One motor opens a car radio's front panel, and this shaft carries its drive from the left side to the right so that the panel stays square. Positions are along the shaft from the car radio's middle. It runs in two plastic bushes, bore 3.2 mm, from 74.9 to 77.3 on each side. Just inside each bush sits a pinion 3.5 mm wide, from 71.2 to 74.7; outside the left one sits the driven gear, from 77.5 with a 5 mm hub. All three have D-shaped bores for a 3 mm shaft with a flat 1 mm from its axis, and both pinions must point the same way. The drive's clutch limits the torque to 77 N mm. The case walls stand at 88. The gears are fitted from the ends, and the shaft must not wander sideways. Yearly need: 100,000.

Stiffness matters more than strength here. If the right side took all 77 N mm, a 3 mm steel shaft would twist 1.0 degree over the 142 mm between the pinions, and shear in its round part would be only about 15 MPa. Through the 14 to 72 tooth reduction that is 0.2 degrees at the panel's cam.

I cut the shaft from free-cutting steel bar, 162 mm long, and nickel-plate it. Both flats are milled from the same side, which sets the pinions in step. Each flat runs from the shaft's end to 71.2 mm, so a pinion pushed on from outside stops where the flat ends, with no extra shoulder.

The left end finishes flush with the gear's hub. At the right a groove 2.3 mm across takes an E-clip outside the bush, and gear and clip together hold the shaft endwise. The ends are chamfered 0.3 mm to lead the gears on.

The model, in CadQuery:

```python
"""Cross shaft."""

import cadquery as cq

T = 1.21
END_PLAY = 0.2
BRACKET_X = 75.3
OUTER_X = BRACKET_X + T
PINION_W = 3.5
SHAFT_HUB = 5
SHAFT_D = 3
FLAT = 1
BUSH_FLANGE = 0.8
BUSH_L = 1.6
SHAFT_GROOVE = (2.3, 0.7)
PINION_X, BUSH_END = OUTER_X - BUSH_L - END_PLAY - PINION_W, OUTER_X + BUSH_FLANGE + END_PLAY
CROSS_ENDS, CROSS_GROOVES = (-BUSH_END - SHAFT_HUB, BUSH_END + 2), [BUSH_END]
CROSS_FLATS = [(CROSS_ENDS[0], -PINION_X), (PINION_X, CROSS_ENDS[1])]
SHAFT_POINT = 0.3


def ring_groove(size, z):
    """A groove of (diameter, width) round a shaft along z."""
    return cq.Workplane("XY", origin=(0, 0, z)).circle(SHAFT_D).circle(size[0] / 2).extrude(size[1])


ends = CROSS_ENDS
flats = CROSS_FLATS
grooves = CROSS_GROOVES

shaft = (
    cq.Workplane("XY", origin=(0, 0, ends[0]))
    .circle(SHAFT_D / 2)
    .extrude(ends[1] - ends[0])
    .edges("%CIRCLE")
    .chamfer(SHAFT_POINT)
)
for start, end in flats:
    shaft = shaft.cut(
        cq.Workplane("XY", origin=(FLAT, 0, start))
        .box(SHAFT_D - FLAT, 2 * SHAFT_D, end - start, centered=(False, True, False))
    )
for z in grooves:
    shaft = shaft.cut(ring_groove(SHAFT_GROOVE, z))

result = shaft
```
